This is the body of an oil damper in a prosthetic knee, 400 a year. Heights are from its lower pivot. A 27.95 mm gas cup enters from below up to 29, held by two 2.5 mm tangent pins at 23 and sealed by a 1.5 mm O-ring at 26.5. From above, a 22 mm bore cylinder screws in by M26 × 1 from 42.5 to 49.5 and seals at 26.2 mm diameter; an adjusting ring of 31.9 mm enters the top, at 81. Oil under the piston, which a valve in the piston holds to 150 bar over the room round the cylinder, must pass one needle into that room (up to 90 bar), and a second needle from there to the gas cup's oil side. Both needles are 4.15 mm, M6 × 0.75, 19 mm long, and set from one side. Three 3 mm balls let oil return; a fourth, with an M4 screw, opens at 55 bar. Oil is filled in at the back, to the gas cup's oil side, through an M4 × 5 screw with a 4 × 1 mm O-ring. The frame behind has a channel 29 mm wide; its sides start 12 mm behind the axis, up to a height of 60, and its floor lies 21 mm behind the axis. With the knee past straight, the damper leans 1.5° further into it.

All these valves sit in one 13.5 mm bulkhead between gas cup and cylinder, so no oil passage leaves the piece. It is turned from 7075-T6, drilled, and anodised.

The barrel is 35 mm outside. The front edges of the frame's channel lie √(14.5² + 12²) = 18.8 mm from the axis, and 17.9 mm when the damper leans in, so the barrel clears them by only 0.4 mm and can't grow. Its 32 mm bore leaves a 1.5 mm wall, which sees 9 × 16 / 1.5 = 96 MPa at 90 bar. The oil under the piston, at up to 150 + 90 = 240 bar, stays inside the cylinder, the bulkhead and the threaded collar above it, up to the cylinder's seal. Beside a 1.8 mm hole the collar has 17.5 − 13.2 − 1.8 = 2.5 mm left, which sees 24 × 13.2 / 2.5 = 127 MPa; 7075-T6 yields at about 500.

Both needles lie side by side at 33.3 mm, 5 mm either side of the axis, so one 2 mm cross pin can stop both from being screwed out. Their seats are reamed to 2.0 and 2.05 mm. Three 1.8 mm holes bring oil down from the outer room. The check valves open upward from 5.5 mm pockets, all drilled from the cylinder's end. The 55 bar valve is drilled from the gas cup's bore and leans 30°, so that it meets one of those three holes near the rim.

CAD program (build123d, mm):

```python
"""Damper housing."""

import math
from build123d import *

def sin(degrees):
    return math.sin(math.radians(degrees))


def tan(degrees):
    return math.tan(math.radians(degrees))


BASE_D = 28
BARREL_D = 35
BARREL_AT = 19
BARREL_TAPER = 2.5
RING_AT = 81
BULKHEAD_AT = 29
SLEEVE_AT = 42.5
SLEEVE_THREAD = 26
INNER_RELIEF = 2
BASE_PIN_AT = 23
BASE_PIN_SEAT = 2.48
BASE_SEAL_AT = 26.5
BASE_SEAL_D = 30.3
SEAL_W = 2.1
SLEEVE_GRIP = 7
SLEEVE_SEAL_D = 26.2
SLEEVE_LAND = 2.5
SLEEVE_LEDGE, SEAL_LEAD = SLEEVE_GRIP + INNER_RELIEF + SLEEVE_LAND - 0.1, (0.35, 0.9)  # an O-ring's lead-in, wide and long
BAND_AT, BAND_W, BAND_DEEP = 37, 2, 0.3
JACKET_D, RETURN_D, RETURN_R, OIL_WAY, SWING_WAY = 32, 1.8, 14.9, 2, 2.05  # the jacket, its three ways down, and the needles' reamed seats
NEEDLE_AT, NEEDLE_Y, NEEDLE_BORE, NEEDLE_THREAD, NEEDLE_PITCH, NEEDLE_TAP, NEEDLE_DRILL = 33.3, 5, 4.2, 6, 0.75, 6.7, 11.1
NEEDLE_TIP_X, NEEDLE_SEAT_X, NEEDLE_FEED_X = -2.8, -0.6, 0.9
NEEDLE_NECK = (3, 11.2, 15.1)
NEEDLE_OUT = 540
NEEDLE_PIN_D = 2
NEEDLE_PIN_UP = 2.6
PIN_SPRING = 0.06
NEEDLE_PIN_X = NEEDLE_TIP_X + NEEDLE_NECK[1] + NEEDLE_OUT / 360 * NEEDLE_PITCH + (NEEDLE_PIN_D + PIN_SPRING) / 2
CHECK_X = -6.5
CHECK_BORE = 5.5
CHECK_DEEP = 6.3
CHECK_WAY = 2.2
CHECK_BALL = 3
PLUG_D = 4
PLUG_FACE = 8
PLUG_SEAL = (6.4, 0.8)
PLUG_TAP = 6.1
PLUG_CORE = 3.3
PLUG_DRILL = 7.2
OIL_PLUG = (0, 17, NEEDLE_AT)
RELIEF_WAY = 1.2
RELIEF_BORE = 3.3
RELIEF_DEEP = 8.8
RELIEF_SCREW_D = 4
RELIEF_TAP = 3.2
BYPASS_X, BYPASS_LEAN, BYPASS_FACE = -8, 30, (4.4, 1.3)  # the 55 bar valve, leaning up from the gas cup's bore; its ball, spring and screw are those of the piston's 150 bar valve, whose seat is RELIEF_WAY, but its own seat is OIL_WAY


def corners(points):
    """A half section as (r, z, radius of the arc that ends there). A third number in a given point breaks that corner, a fourth is such a radius."""
    out = []
    for k, (r, z, *more) in enumerate(points):
        if more and more[0]:
            for other in (points[k - 1], points[(k + 1) % len(points)]):
                share = more[0] / math.dist((r, z), other[:2])
                out.append((r + (other[0] - r) * share, z + (other[1] - z) * share, 0))
        else:
            out.append((r, z, more[1] if len(more) > 1 else 0))
    return out


def half_section(points):
    points = corners(points)
    with BuildSketch(Plane.XZ) as sketch:
        with BuildLine():
            for a, b in zip(points, points[1:] + points[:1]):
                RadiusArc(a[:2], b[:2], b[2]) if b[2] else Line(a[:2], b[:2])
        make_face()
    return sketch.sketch


def turned(points):
    with BuildPart() as part:
        revolve(half_section(points), Axis.Z)
    return part.part


def groove(d, root, middle, width):
    """Four points of a groove in an outside diameter, going up."""
    return [(d / 2, middle - width / 2), (root / 2, middle - width / 2), (root / 2, middle + width / 2), (d / 2, middle + width / 2)]


def hole(at, along, *steps, lead=0.0):
    """The room of a stepped hole: (diameter, depth) for each step, and a chamfer at its mouth."""
    with BuildPart(Plane(at, z_dir=along)) as room:
        for d, depth in steps:
            Cylinder(d / 2, depth, align=(Align.CENTER, Align.CENTER, Align.MIN))
        if lead:
            Cone(steps[0][0] / 2 + lead, steps[0][0] / 2, lead, align=(Align.CENTER, Align.CENTER, Align.MIN))
    return room.part


def pointed(d, depth, through):
    """The half section of a drilled hole along z whose 118 degree point opens into a smaller one."""
    return [(0, 0), (d / 2, 0), (d / 2, depth), (through / 2, depth + (d - through) / 2 / tan(59)), (0, depth + (d - through) / 2 / tan(59))]


def riser_y(plug):
    return plug[1] - PLUG_DRILL + OIL_WAY / 4


def plug_hole(at, riser_to):
    """A filling screw's hole at the damper's back, with its spot face, its seal's recess, and a way along the axis from its end."""
    x, _, z = at
    return [hole(at, (0, 1, 0), (PLUG_FACE, 2)), hole(at, (0, -1, 0), PLUG_SEAL, (PLUG_D, PLUG_TAP), (PLUG_CORE, PLUG_DRILL)),
            hole((x, riser_y(at), z), (0, 0, riser_to - z), (OIL_WAY, abs(riser_to - z)))]


def lead_in(d, z):
    """Two points that lead an O-ring down into a bore."""
    return [(d / 2 + SEAL_LEAD[0], z), (d / 2, z - SEAL_LEAD[1])]


LEDGE_AT = SLEEVE_AT + SLEEVE_LEDGE
HOUSING_SECTION = [
    (BASE_D / 2, BARREL_AT, 0.5), (BARREL_D / 2 - BARREL_TAPER, BARREL_AT), (BARREL_D / 2, BARREL_AT + BARREL_TAPER), *groove(BARREL_D, BARREL_D - 2 * BAND_DEEP, BAND_AT + BAND_W / 2, BAND_W),
    (BARREL_D / 2, RING_AT, 0.3), (JACKET_D / 2, RING_AT, 0.5), (JACKET_D / 2, LEDGE_AT), *lead_in(SLEEVE_SEAL_D, LEDGE_AT), (SLEEVE_SEAL_D / 2, SLEEVE_AT + SLEEVE_GRIP),
    (SLEEVE_THREAD / 2, SLEEVE_AT + SLEEVE_GRIP), *groove(SLEEVE_THREAD, SLEEVE_THREAD + 0.4, SLEEVE_AT + INNER_RELIEF / 2, INNER_RELIEF)[:0:-1], (0, SLEEVE_AT),
    (0, BULKHEAD_AT), (BASE_D / 2, BULKHEAD_AT), *groove(BASE_D, BASE_SEAL_D, BASE_SEAL_AT, SEAL_W)[::-1]]
NEEDLES = [(-NEEDLE_Y, OIL_WAY, SLEEVE_AT), (NEEDLE_Y, SWING_WAY, BULKHEAD_AT)]  # stance and swing: y, the seat, and the face that its feed opens to
CHECKS = [(0, 0, BULKHEAD_AT), *[(CHECK_X, y, NEEDLE_AT) for y, _, _ in NEEDLES]]  # from the accumulator, and from each cross way
RETURN_X = -math.sqrt(RETURN_R**2 - NEEDLE_Y**2)


def sunk(ball, seat):
    """How far a ball's centre lies from the edge of a hole that it sits in."""
    return math.sqrt(ball**2 - seat**2) / 2


RELIEF_BALL_AT = sunk(CHECK_BALL, RELIEF_WAY) - RELIEF_DEEP
BYPASS = Plane(Pos(BYPASS_X, 0, BULKHEAD_AT) * Rot(0, 180 - BYPASS_LEAN, 0) * Pos(0, 0, -BYPASS_FACE[1]))  # on its spot face, looking out
BYPASS_DEEP, BYPASS_L = sunk(CHECK_BALL, OIL_WAY) - RELIEF_BALL_AT, (RETURN_R + BYPASS.origin.X) / sin(BYPASS_LEAN)
RETURNS = [*[(RETURN_X, y, NEEDLE_AT) for y, _, _ in NEEDLES], tuple(BYPASS.offset(-BYPASS_L).origin)]  # where the jacket's three ways end

with BuildPart() as housing:
    revolve(half_section(HOUSING_SECTION), Axis.Z)
    for y, seat_d, feed in NEEDLES:
        with Locations(Pos(BARREL_D / 2, y, NEEDLE_AT) * Rot(0, -90, 0)):
            add(turned(pointed(NEEDLE_BORE, BARREL_D / 2 - NEEDLE_SEAT_X, seat_d)), mode=Mode.SUBTRACT)
            add(turned(pointed(NEEDLE_THREAD - NEEDLE_PITCH, NEEDLE_DRILL, NEEDLE_BORE)), mode=Mode.SUBTRACT)
        add(hole((BARREL_D / 2, y, NEEDLE_AT), (-1, 0, 0), (NEEDLE_THREAD, NEEDLE_TAP), (seat_d, BARREL_D / 2 - RETURN_X)), mode=Mode.SUBTRACT)
        add(hole((NEEDLE_FEED_X, y, NEEDLE_AT), (0, 0, feed - NEEDLE_AT), (OIL_WAY, abs(feed - NEEDLE_AT))), mode=Mode.SUBTRACT)
    add([hole(BYPASS.origin, BYPASS.z_dir, (BYPASS_FACE[0], 3 * BYPASS_FACE[1])),
         hole(BYPASS.origin, -BYPASS.z_dir, (RELIEF_SCREW_D, RELIEF_TAP), (RELIEF_BORE, BYPASS_DEEP), (OIL_WAY, BYPASS_L))], mode=Mode.SUBTRACT)
    for x, y, end in RETURNS:
        add(hole((x, y, LEDGE_AT), (0, 0, -1), (RETURN_D, LEDGE_AT - end + RETURN_D / 4)), mode=Mode.SUBTRACT)
    for x, y, end in CHECKS:
        add(hole((x, y, end), (0, 0, 1), (CHECK_WAY, SLEEVE_AT - end)), mode=Mode.SUBTRACT)
        with Locations(Pos(x, y, SLEEVE_AT) * Rot(180, 0, 0)):
            add(turned(pointed(CHECK_BORE, CHECK_DEEP, CHECK_WAY)), mode=Mode.SUBTRACT)
    add(hole((NEEDLE_PIN_X, -BARREL_D, NEEDLE_AT + NEEDLE_PIN_UP), (0, 1, 0), (NEEDLE_PIN_D, 2 * BARREL_D)), mode=Mode.SUBTRACT)
    for y in (-BASE_D / 2, BASE_D / 2):
        add(hole((-BARREL_D, y, BASE_PIN_AT), (1, 0, 0), (BASE_PIN_SEAT, 2 * BARREL_D)), mode=Mode.SUBTRACT)
    add(plug_hole(OIL_PLUG, BULKHEAD_AT), mode=Mode.SUBTRACT)

result = housing.part
```
